Electronics sit in a well in a robot's deck, under a folded sheet cover. The cover's open edge must be sealed to the deck against rain.

Measured from the cover's front face and the centreline, y rearward:

- The cover is 284.8 mm wide and 267 mm long outside, with 2 mm walls. Screws in its sides hold its edge 2 mm above the deck.
- Two bars stand on the deck inside the cover. Their outer faces are at x ±140, and they run from y 20 to y 250.
- The deck is flat and free for at least 10 mm outside the cover on all sides.
- The cover comes off for service, and the seal should stay on the deck.
- 30 robots a year, one seal each.

A thin sheet edge presses on this seal, so it must be soft and wider than the edge. I use a closed frame of 3 mm closed-cell EPDM foam, which the cover squeezes to 2 mm, by a third. Open cells would let rain soak through. The frame is glued to the deck, so it stays there when the cover comes off.

Outside, the frame measures 290.8 by 273 mm. It stands out 3 mm beyond the cover all round, so the edge still lands on foam if the cover sits slightly off.

Inside, the bars set the width. At the sides the frame ends at x ±140.4, in line with the wall's inner face and 0.4 mm clear of the bars, so these bands are 5 mm wide. Front and rear have no bar beside them. There the band is 8 mm, with 3 mm on each side of the 2 mm wall.

A laser cuts the frame whole from sheet, with no joint at the corners.

CAD program (FreeCAD, mm):

```python
"""Cover gasket, unsqueezed. y runs rearward, with the cover's front face at y = 195; the deck is at z = 0."""

import FreeCAD as App
import Part
from FreeCAD import Vector

SKIN = 2  # covers and boxes
SLIP = 0.4  # a side, between a folded and coated cover and what it goes over
GASKET = 2
LEDGE = 15
WELL_X = 125
COVER_X = WELL_X + LEDGE + SLIP + SKIN
COVER_Y = (195, 462)


def span(half):
    return -half, half


def oblong(xs, ys, zs, r):
    """A block between places on each axis, with its upright edges rounded."""
    box = Part.makeBox(xs[1] - xs[0], ys[1] - ys[0], zs[1] - zs[0], Vector(xs[0], ys[0], zs[0]))
    upright = [e for e in box.Edges if abs(e.tangentAt(e.FirstParameter).z) > 0.9]
    return box.makeFillet(r, upright)


gasket = oblong(span(COVER_X + 3), (COVER_Y[0] - 3, COVER_Y[1] + 3), (0, GASKET + 1), 3)
gasket = gasket.cut(oblong(span(COVER_X - SKIN), (COVER_Y[0] + 5, COVER_Y[1] - 5), (0, GASKET + 1), 1))

result = gasket
Part.show(result)
```
